- Covers part of the refrigerator's thin second cylinder in a cryopump. That wall's temperature swings with every stroke, so gas frozen on it would boil off again. The cover must stay as cold as the second station, at 10 to 20 K.
- Datum: the station's lower face, and the cylinder's axis.
- Station: a round recess of 30.1 mm, 3 mm deep, concentric with the cylinder.
- Cylinder: 25.6 mm outside, warmer the further it is from the station. The cover may touch it nowhere.
- Cover at least the first 35 mm below the station.
- A clamping ring at about 80 K has its top 48 mm below the datum. Stay at least 5 mm short of it.
- A heater's sheath passes 17 mm from the axis.
- No load but its own weight. High vacuum, warmed to 310 K in regeneration. 1,200 a year.

The cover takes its temperature from one end only, so it has to conduct well along its length. That calls for copper, here OFHC with nickel plating, brazed into the station's recess.

A plain tube of 30 x 1 mm is enough. Its 28 mm bore leaves 1.2 mm round the cylinder, so the warmer wall below can't feed heat into it by contact. Outside, 2 mm remains to the heater's sheath.

It is sawn to 42 mm. With 3 mm in the recess, 39 mm of the cylinder is covered, and the open end stops 9 mm above the ring at 80 K.

The recess centres the tube and holds it square while it is brazed, so it needs no second support at the far end. Any such support would join it to something warmer. As the finger is built up, the tube slips over the cylinder before the station does, so it can stay whole, without a lengthwise seam.

CAD program (build123d, mm):

```python
"""Cylinder shield. z counts up from its open lower end; the station's lower face is at z = 39."""

from collections import namedtuple
from build123d import *

Round = namedtuple("Round", "start outside inside", defaults=[()])  # steps up z: (diameter, length) or (diameter, length, end diameter)
SLEEVE = (30, 1, 42)


def outline(start, steps):
    """Corners (diameter, z) of a row of steps."""
    points = []
    for d, length, *taper in steps:
        points += [p for p in ((d, start), (taper[0] if taper else d, start + length)) if p not in points[-1:]]
        start += length
    return points


def revolved(points):
    with BuildPart() as body:
        with BuildSketch(Plane.XZ):
            Polygon(*points, align=None)
        revolve(axis=Axis.Z)
    return body.part


def turned(shape):
    outside = [(d / 2, z) for d, z in outline(shape.start, shape.outside)]
    inside = [(d / 2, z) for d, z in outline(shape.start, shape.inside)] or [(0, shape.start), (0, outside[-1][1])]
    return revolved(outside + inside[::-1])


def tube(d, wall, length):
    return turned(Round(0, [(d, length)], [(d - 2 * wall, length)]))


result = tube(*SLEEVE)
```
